In a dividing head the spindle's front bearing is a slender cone that would jam if the spindle were pushed into it, so this part stops the spindle against the bearing's bronze front face, with play set to 0.01 mm and then locked. Measured forward from that face, which reaches from 61 to 87 mm in diameter, the spindle has an M64 × 1.5 thread from 1.5 to 10 mm and a 72 mm shoulder at 13 mm, and a scale ring of 82 mm bore surrounds the space; as the cone wears, the shoulder comes up to 1.5 mm nearer. The push reaches 800 N with the spindle upright, turning is by hand in oil, and the yearly need is 600.

The stop must be adjustable by hundredths and then stay put, so it is a threaded ring, turned from C45 tube, with its running face ground.

It is 11.5 mm wide. That leaves 1.5 mm to the spindle's shoulder, exactly the travel needed to take up wear. The outside is 80 mm, which clears the scale ring by 1 mm all round and gives a wall of 8 mm. The face bears between about 65 and 79 mm in diameter: 800 N on 1,580 mm² is 0.5 MPa.

A radial M6 screw locks the ring; its brass tip spares the spindle's thread. Two blind holes, 5 mm in diameter and 4 mm deep, take a hook spanner. With the screw hole they are spaced at 120°.

CAD program (OpenSCAD, mm):

```openscad
// Thrust ring. Runs on the bearing's front face and takes the thrust, so that the cone cannot wedge.
// That face lies at z = 92, and +z points forward.

$fn = 192;

EDGE = 0.5;
CONE_Y = [32, 92];
SHOULDER_Y = 105;
THRUST_D = 80;
THRUST_M = 64;
THRUST_SCREW_Y = 98;
DRAW_IN = 1.5;  // gap left to the spindle's shoulder, which comes nearer as the cone wears
eps = 0.01;

// A ring from z = start to z = end, with all four edges chamfered.
module turned_ring(outside, inside, start, end, edge = EDGE) {
    ro = outside / 2;
    ri = inside / 2;
    rotate_extrude()
        polygon([
            [ri + edge, start], [ro - edge, start],
            [ro, start + edge], [ro, end - edge],
            [ro - edge, end], [ri + edge, end],
            [ri, end - edge], [ri, start + edge]
        ]);
}

module rod(d, start, end) {
    translate([0, 0, start])
        cylinder(d = d, h = end - start);
}

// A blind hole down from z = 0 with its drill point.
module drilled(d, depth) {
    rotate_extrude()
        polygon([[0, eps], [d / 2, eps], [d / 2, -depth], [0, -depth - 0.3 * d]]);
}

// Places a tool on the rim, with its z axis pointing outwards.
module thrust_hole(angle) {
    rotate([0, 0, angle])
        translate([THRUST_D / 2, 0, THRUST_SCREW_Y])
            rotate([0, 90, 0])
                children();
}

difference() {
    turned_ring(THRUST_D, THRUST_M, CONE_Y[1], SHOULDER_Y - DRAW_IN);
    thrust_hole(0) rod(6, -10, eps);
    for (angle = [120, 240])
        thrust_hole(angle) drilled(5, 4);  // for a hook spanner
}
```
